- Outer skin of a powered finger's first segment. It hides the drive and guards two moving links.
- Datum: knuckle axis; X to the fingertip, Z to the back of the finger.
- Carrier inside: aluminium, 10 mm wide, Z 3 to 14.25. The cover slides on from the fingertip end and is fixed to it.
- Links: one on each side, from 5.1 to 5.9 mm off the middle. Near the knuckle they dip below Z 0.
- A motor lead is tied to the carrier's side with lacing at X 9.
- Next joint at (36, 6.5): the outer segment folds down 95°. Its rear sweeps a radius of 7.7 mm at the top and 6.4 mm level with the joint.
- Neighbouring fingers: 17 mm from middle to middle.
- Grip pad: rubber, 13 × 8 × 1 mm, centred at X 16.2 on the palm side.
- Knocked and gripped all day. 1,500 a year.

The cover is a closed sleeve with lanes inside, which a mould could only make with long cores. PA12 powder printing makes it in one piece and stands knocks.

It is 14.6 mm wide, so neighbouring covers stay 2.4 mm apart. The links need room to slide: each lane reaches 6.35 mm from the middle, 0.45 mm beyond the link, and leaves a side wall of 0.95 mm. The lower edges are rounded to 1.5 mm and the upper ones to 3.5 mm, which leaves 0.9 mm there. With 2.2 and 4.2 mm the wall would thin to 0.66 mm beside the lanes and in the mouth, which is too little for knocks. Above the lanes the sleeve closes to 0.1 mm round the carrier's top, and the bond is made there. Near the knuckle the lanes' floor slopes down to let the links dip, from Z 0.3 at X 15 to Z -2.9 at the mouth. As the finger bends, the links reach Z -2.4 there, and stay 0.4 mm clear of the floor. A palm side that ran level at Z -1 would leave them bare from the mouth to about X 12, and up to 1.4 mm outside the cover. So the palm side is built down over its whole width, to Z -4.2 at the mouth, from where it rises straight to Z -1 at X 23.3. That leaves at least 1.3 mm under the lanes and shuts them in on both sides.

The fingertip end is hollowed to stay clear of the outer segment's rear as it folds, and the palm side is cut back to X 23.3 so that the finger can fold.

The first 2.6 mm of the mouth is wider, to pass over the lacing. A recess 0.4 mm deep locates the pad, which stands 0.6 mm proud. The recess tilts with the palm side, by 11°, so that no hard edge stands beyond the pad. Both end rims are rounded to 0.7 mm.

CAD program (CadQuery, mm):

```python
"""Digit cover."""

import cadquery as cq

module, teeth, worm_d = 0.5, 25, 6
DIGIT_CENTRES = (module * teeth + worm_d) / 2
CARRIER_W = 10
CARRIER_FLOOR = 3
DIGIT_LINK_Y = (5.1, 5.9)
DIGIT_COVER = (7.5, 31, 14.6, -1, 15.9)  # from, to, width, bottom at the fingertip end, top
PALM_END, MOUTH_BOTTOM = 23.3, -4.2  # from the bottom at this X, the palm side slopes down to the mouth, below the links
DIGIT_PAD, DIGIT_PAD_X, PAD_DEPTH = (13, 8, 1), 16.2, 0.4

start, end, width, bottom, top = DIGIT_COVER
lane, roof = DIGIT_LINK_Y[1] + 0.45, DIGIT_CENTRES + CARRIER_W / 2 + 0.1
rise = (bottom - MOUTH_BOTTOM) / (PALM_END - start)
palm = cq.Plane(
    origin=(DIGIT_PAD_X, 0, bottom - rise * (PALM_END - DIGIT_PAD_X)),
    xDir=(1, 0, rise),
    normal=(-rise, 0, 1),
)  # on the palm side at the pad's middle, with Z into the cover

cover = (
    cq.Workplane("XY", origin=(start, 0, MOUTH_BOTTOM - 1))
    .box(end + 1 - start, width, top - MOUTH_BOTTOM + 1, centered=(False, True, False))
    .edges("|X and >Z")
    .fillet(3.5)
    .cut(cq.Workplane(palm).rect(40, 18).extrude(-9))
)
cover = (
    cover.edges()
    .filter(lambda e: e.BoundingBox().xlen > 1 and e.BoundingBox().zmax < top / 2)
    .fillet(1.5)  # the palm side's long edges
)

fingertip = (
    cq.Workplane("XZ")
    .polyline([(22.5, bottom - 1), (28, 4.5), (28.4, 10), (end, 12.6), (end, top + 1), (end + 2, top + 1), (end + 2, bottom - 1)])
    .close()
    .extrude(9, both=True)
    .edges("|Y")
    .filter(lambda e: 0 < e.Center().z < top)
    .fillet(2)
)
cover = cover.cut(fingertip, clean=False)
cover = (
    cover.edges()
    .filter(lambda e: e.BoundingBox().xmax < start + 1 or e.BoundingBox().xmin > start + 1)
    .fillet(0.7)
)

inside = (
    cq.Workplane("YZ")
    .polyline([(-lane, 0.3), (lane, 0.3), (lane, 12.6), (5.1, 12.6), (5.1, roof), (-5.1, roof), (-5.1, 12.6), (-lane, 12.6)])
    .close()
    .extrude(40)
)
# the links dip here: Z -2.9 at the mouth, 0.3 at X 15
dip = (
    cq.Workplane("XZ", origin=(0, lane, 0))
    .polyline([(5, -3.97), (15.47, 0.5), (5, 0.5)])
    .close()
    .extrude(lane - 4.8)
)
# it slides on over the lacing that ties the lead
lacing = (
    cq.Workplane("XY", origin=(start - 1, 0, CARRIER_FLOOR))
    .box(3.6, 11.6, roof + 0.5 - CARRIER_FLOOR, centered=(False, True, False))
    .edges("|X")
    .fillet(1.5)
)
pad = (
    cq.Workplane(palm)
    .workplane(offset=PAD_DEPTH - DIGIT_PAD[2])
    .placeSketch(cq.Sketch().rect(13.2, 8.2).vertices().fillet(2))
    .extrude(DIGIT_PAD[2])
)

result = (
    cover.cut(inside, clean=False)
    .cut(dip, clean=False)
    .cut(dip.mirror("XZ"), clean=False)
    .cut(lacing, clean=False)
    .cut(pad, clean=False)
)
```
